Round the welded aluminium pan of a robot mower runs a rim that carries the plastic shell, a front comb and the bumper, outdoors and 3,000 times a year. With x from the robot's rear and y from its middle, the pan's outline passes through (694, 229), (745, 280), (1055, 280) and (1172, 160) and their mirror points, and the shell's inside lies at x 685 and 1235.5 and at y ±310. The rim's underside is at 106 mm over the ground; from below it takes M5 shell screws at (800, 301), (930, 301), (1070, 301), (1222, 60) and (704, 264), M6 bumper screws at x 755, 1050 and 1098, y 297, all mirrored, and eleven M4 comb screws 43.2 mm apart across the front, at x 1203 and the outermost at 1181; a blocked robot pushes with 840 N on the 8 mm shoulders of the four bumper screws at x 755 and 1098, 13 mm under the rim.

The pan's skirts are folded down from the metal that a flange would need, so the rim is a separate flat plate, welded on round them. It is 5052 aluminium like the pan, laser-cut in one piece.

It is 6 mm thick for its threads. An M6 screw gets six turns, and each of the four loaded ones takes 840 / 4 = 210 N sideways, 13 mm under the plate. That bends it with 210 x 13 = 2,730 N mm. Its shoulder bears on the plate about 3.5 mm from the axis, so the thread is pulled with 2,730 / 3.5 = 780 N. Over half of the thread's cylinder, 57 mm², that is 14 MPa of shear, which even aluminium softened by the weld bears. Comb and bumper therefore need no nuts on the rim.

The inner edge follows the pan's outline 0.5 mm outside it all round. Without this gap, a pan that is folded slightly large wouldn't go in; the weld bridges it. The outer edge stays 1 to 2 mm inside the shell, which leaves 28 mm of width along the sides and 62 mm at the front, where the comb sits. Across the rear, pan and shell are only about 9 mm apart, so the plate stops at y ±222 and becomes a horseshoe. The shell's holes are 7 mm for M5 screws: a moulding of this length varies, and the play takes that up. But the holes are also wider than the shell's 6 mm brass inserts, so the plate doesn't back these, and a tight screw would draw them out of the plastic. The shell's designer is therefore asked for inserts with a head of at least 9 mm that bears on the plate: even with the screw 1 mm off the hole's middle, where the play ends, such a head covers the hole. The shell's bosses are 10.2 mm wide, too narrow to sink it in, so they are to end higher by the head's thickness, about 1 mm. The rim suits these inserts as it is.

CAD program (CadQuery, mm):

```python
"""Deck rim."""

import cadquery as cq

RIM_Z, RIM_T = 106, 6  # underside of the deck's rim


def pairs(places):
    """Each (x, y) with its twin on the other side."""
    return [(x, s * y) for x, y in places for s in (1, -1)]


SHELL_SCREWS = pairs([(800, 301), (930, 301), (1070, 301), (1222, 60), (704, 264)])
SLOT_X = (755, 1098)
SLOT_Y = 297
BUMPER_GUIDES = pairs([(x, SLOT_Y) for x in SLOT_X])
BUMPER_SPRING_X = (975, 1050)
PAN_PLAN = [(694, 229), (745, 280), (1055, 280), (1172, 160)]
PAN_GAP = 0.5  # round the pan, for the scatter of its bends; the weld bridges it
COMB_PITCH = 21.6
COMB_PLAN = [(1140, 234), (1173, 184), (1174, 120), (1174, 0)]  # its rear edge
COMB_DEPTH = 35


def comb_root(y):
    """x of the comb's rear edge at y."""
    return next(b[0] + (a[0] - b[0]) * (abs(y) - b[1]) / (a[1] - b[1]) for a, b in zip(COMB_PLAN, COMB_PLAN[1:]) if abs(y) >= b[1])


COMB_SCREWS = [(comb_root(2 * k * COMB_PITCH) + COMB_DEPTH - 6, 2 * k * COMB_PITCH) for k in range(-5, 6)]  # one beside each tooth, at the edge that a knock prises

REAR, FRONT, HALF_WIDTH = 687, 1234.5, 308.5
MOUTH = 222  # half the width of the opening at the rear

base = cq.Workplane("XY", origin=(0, 0, RIM_Z))

# outside
rim = (
    base.moveTo((REAR + FRONT) / 2, 0)
    .rect(FRONT - REAR, 2 * HALF_WIDTH)
    .extrude(RIM_T)
    .edges("|Z and <X")
    .fillet(83)
    .edges("|Z and >X")
    .fillet(125)
)

# inside
pan = (
    base.polyline([(x, -y) for x, y in PAN_PLAN] + PAN_PLAN[::-1])
    .close()
    .offset2D(PAN_GAP, "intersection")
    .extrude(RIM_T)
)
mouth = base.moveTo(REAR, 0).rect(2 * (PAN_PLAN[0][0] - REAR), 2 * MOUTH).extrude(RIM_T)
rim = (
    rim.cut(pan)
    .cut(mouth)
    .edges("|Z")
    .edges(cq.selectors.BoxSelector((REAR - 1, -MOUTH - 1, RIM_Z - 1), (REAR + 1, MOUTH + 1, RIM_Z + RIM_T + 1)))
    .fillet(2)
)

holes = [(7, SHELL_SCREWS), (4, COMB_SCREWS), (6, BUMPER_GUIDES + pairs([(BUMPER_SPRING_X[1], SLOT_Y)]))]
for d, places in holes:
    rim = rim.cut(base.pushPoints(places).circle(d / 2).extrude(RIM_T))

result = rim
```
